We need 80,000 blades a year, ten for each hand-pushed tomato slicer. The blades lie level, one above another at 6.35 mm pitch, and the fruit is pushed against them at 30° to their length.

Each blade hooks over two 3 mm pins, 229.5 mm apart. At both ends it lies in a 0.4 mm slot that stops 4 mm beyond the pin's centre. The pins then pull it to 250 N, and all ten must stretch alike.

From the line through the pins, moving parts come within 6.4 mm on the fruit's side. On the exit side, the pusher must clear the blade's back when it stops 4.6 mm from that line. Flat pusher plates pass between the blades, about 2.3 mm from each. The plate that carries them slides 1.35 mm under the lowest blade.

In the cut, a blade sees up to 30 N at mid-length, square to its edge. Juice is acid, and the blades are washed daily.

An edge that lasts in acid juice asks for hardened stainless: 420, at about 53 HRC. The blade is blanked from 0.3 mm strip, which runs freely in the 0.4 mm slot, then hardened. The edge is ground last, so that heat cannot spoil it.

A width of 7 mm, centred on the pins, leaves 2.9 mm on the fruit's side and 1.1 mm behind. Two 10° bevels give a symmetrical edge that does not steer up or down.

The 3.2 mm eyes leave about 1.0 mm² of steel, so 250 N is 250 MPa there. At mid-length, 30 N bends the blade to about 790 MPa and the pull adds 127. Steel this hard yields well above that.

The ends reach 3.5 mm past the pins, 0.5 mm short of the slots' floors. Each set comes from one die and one hardening lot, to stretch alike.

The part in OpenSCAD (millimetres):

```openscad
// Blade. Its edge, bevelled from both sides, is toward -y. The ten of a set come from one die and one hardening lot, so that they stretch alike.

$fn = 96;
eps = 0.01;

WINDOW_L = 275;
ANCHOR_X = WINDOW_L / 2 - 0.5;
BLADE_W = 7;
BLADE_T = 0.3;
BLADE_END = 3.5;
BEVEL = 10;
BLOCK_L = 25;
ROD_IN = 4;
ROD_HOLE = 3.2;
TAKE_UP = 3;  // the slotted block that holds the pin at +x stands this far off the frame, which leaves room to pull the blades tight
RODS_X = [BLOCK_L - ROD_IN - ANCHOR_X, WINDOW_L / 2 - TAKE_UP - BLOCK_L + ROD_IN];
BLADE_SPAN = RODS_X[1] - RODS_X[0];

edge = -BLADE_W / 2;
half = BLADE_T / 2;
heel = edge + half / tan(BEVEL);

module blade() {
    difference() {
        rotate([90, 0, 90])
            linear_extrude(height = BLADE_SPAN + 2 * BLADE_END, center = true)
                polygon([[edge, 0], [heel, -half], [-edge, -half], [-edge, half], [heel, half]]);
        for (x = [-BLADE_SPAN / 2, BLADE_SPAN / 2])
            translate([x, 0, 0])
                cylinder(h = BLADE_T + 2 * eps, d = ROD_HOLE, center = true);
    }
}

blade();
```
